Oil has to pass from a generator's bearing bath to a sight gauge that stands outside it. The bath's steel wall lies between radii 527 and 542 mm from the shaft's axis and has a level hole of 22.1; the gauge's axis is upright at radius 595, and the steel socket below it starts 40 above the hole's axis, with a recess of 22.1, 10 deep, in its underside. The piece carries the gauge, under 1 kg, and oil at up to 55 °C with a head of 158 mm; both joints must stay tight for 25 years, and 50 pieces are made a year.

Both neighbours are steel and both joints are permanent, so a piece of S235 tube welded at each end does the job without a fitting that could loosen. The holes set the outside at 22.

Pressure is negligible. The 3 wall is there for welding and for knocks, and it leaves a bore of 16 for the oil.

One bend of 90° at a centreline radius of 33, one and a half diameters, joins legs of 68 and 50. The level leg stays straight for 35: 15 in the wall and 20 outside it, where the weld goes. The upright leg stays straight for 17, of which 10 sit in the socket and 7 are left for its weld.

CAD program (OpenSCAD, mm):

```openscad
// Gauge elbow. The origin is where the hole's axis meets the gauge's, 595 from the shaft's axis; X points away from the shaft, Z up.

$fn = 192;

DRUM_R = 542;
DRUM_T = 15;
BATH_R = DRUM_R - DRUM_T;
GAUGE_R = 595;
GAUGE_PORT_Z = 97;
ELBOW_D = 22;
ELBOW_T = 3;
ELBOW_BEND = 33;
SOCKET_Z = 137;
SOCKET_DEPTH = 10;

eps = 0.01;

// A rod along X to the origin, then up Z, with its ends lengthened by over.
module bent_rod(d, bend, run, rise, over = 0) {
    translate([-run - over, 0, 0])
        rotate([0, 90, 0])
            cylinder(d = d, h = run - bend + over + eps);

    translate([-bend, 0, bend])
        rotate([90, 0, 0])
            rotate([0, 0, -90])
                rotate_extrude(angle = 90)
                    translate([bend, 0])
                        circle(d = d);

    translate([0, 0, bend - eps])
        cylinder(d = d, h = rise - bend + over + eps);
}

// A tube bent in the XZ plane.
module bent_tube(d, wall, bend, run, rise) {
    difference() {
        bent_rod(d, bend, run, rise);
        bent_rod(d - 2 * wall, bend, run, rise, over = 1);
    }
}

bent_tube(ELBOW_D, ELBOW_T, ELBOW_BEND,
          GAUGE_R - BATH_R, SOCKET_Z + SOCKET_DEPTH - GAUGE_PORT_Z);
```
